Between a robot's cast elbow housing and its rear cover a gap of 1 mm has to be sealed against dust, on 200 arms a year. The rims, 4 mm wide on the housing and 3.6 on the cover, follow the outline drawn tight round three circles: radius 63 mm at the datum, and radius 42 mm at 66 mm across and 4 mm below it, and again at 66 mm across and 14 mm above. Five M4 screws pass through the joint at (-38, -38), (-38, 38), (14, -52), (14, 53) and (101.5, 3) mm, each inside a steel washer 8 mm across and 1 mm thick that keeps the gap.

The cover comes off for service, so I want a loose seal that springs back, not a paste. Closed-cell foam 1.5 mm thick is squeezed by a third in the 1 mm gap. That takes up small faults in the rims without bending a thin cover.

The ring follows the housing's rim at its full 4 mm width. At each screw it widens into an eye 12 mm across with a 7.8 mm hole, slightly under the washer, so the foam grips the washer and the two go on together. At (101.5, 3) the hole cuts into the rim's width and leaves 2.6 mm of foam outside it, which still closes the gap. The washer takes the screw's force and the foam only its own squeeze.

It is laser cut from sheet; for 200 a year a cutting die would bring little.

The part in CadQuery (millimetres):

```python
"""Elbow gasket. It lies on z = 0, with x across and y up; the brief's datum is at (0, 125)."""

import math
import cadquery as cq

ELBOW_OFFSET = 125  # from the origin up to the datum
THIN_WALL = 4
GASKET_FREE = 1.5
LIMITER_D = 8


def polar(r, degrees):
    return r * math.cos(math.radians(degrees)), r * math.sin(math.radians(degrees))


NOSE_R = 63
BULGE_AT, BULGE_HIGH, BULGE_R = 66, 14, 42  # centres of the two far corners, from the datum; at the rims the low one is at SEAM_LOW
SEAM_LOW = -4
ELBOW_COVER_SCREWS = [(y, ELBOW_OFFSET + z) for y, z in ((-38, -38), (-38, 38), (14, -52), (14, 53), (101.5, 3))]


def elbow_section(inset=0):
    """Across the elbow housing: round on the near side, drawn out to two corners on the far side."""
    corner = BULGE_R - inset
    circles = [((0, 0), NOSE_R - inset), ((BULGE_AT, SEAM_LOW), corner), ((BULGE_AT, BULGE_HIGH), corner)]
    normals = [math.degrees(math.atan2(b[1] - a[1], b[0] - a[0]) - math.acos((ra - rb) / math.dist(a, b))) for (a, ra), (b, rb) in zip(circles, circles[1:] + circles[:1])]

    def on(k, turn):
        (x, y), r = circles[k]
        dx, dy = polar(r, turn)
        return x + dx, y + dy

    section = cq.Workplane("XY", origin=(0, ELBOW_OFFSET, 0)).moveTo(*on(0, normals[-1]))
    for k in range(3):
        first = normals[k - 1]
        last = first + (normals[k] - first) % 360
        if k > 0:
            section = section.lineTo(*on(k, first))
        section = section.threePointArc(on(k, (first + last) / 2), on(k, last))
    return section.close()


def gasket(outer, inner, screws):
    """A flat ring between two outlines, with an eye at each screw; it is drawn unsqueezed."""
    at_screws = cq.Workplane("XY").pushPoints(screws)
    return (
        outer.extrude(GASKET_FREE)
        .cut(inner.extrude(GASKET_FREE))
        .union(at_screws.circle(6).extrude(GASKET_FREE))
        .cut(at_screws.circle(LIMITER_D / 2 - 0.1).extrude(GASKET_FREE))
    )


outer, inner = [elbow_section(inset) for inset in (0, THIN_WALL)]

result = gasket(outer, inner, ELBOW_COVER_SCREWS)
```
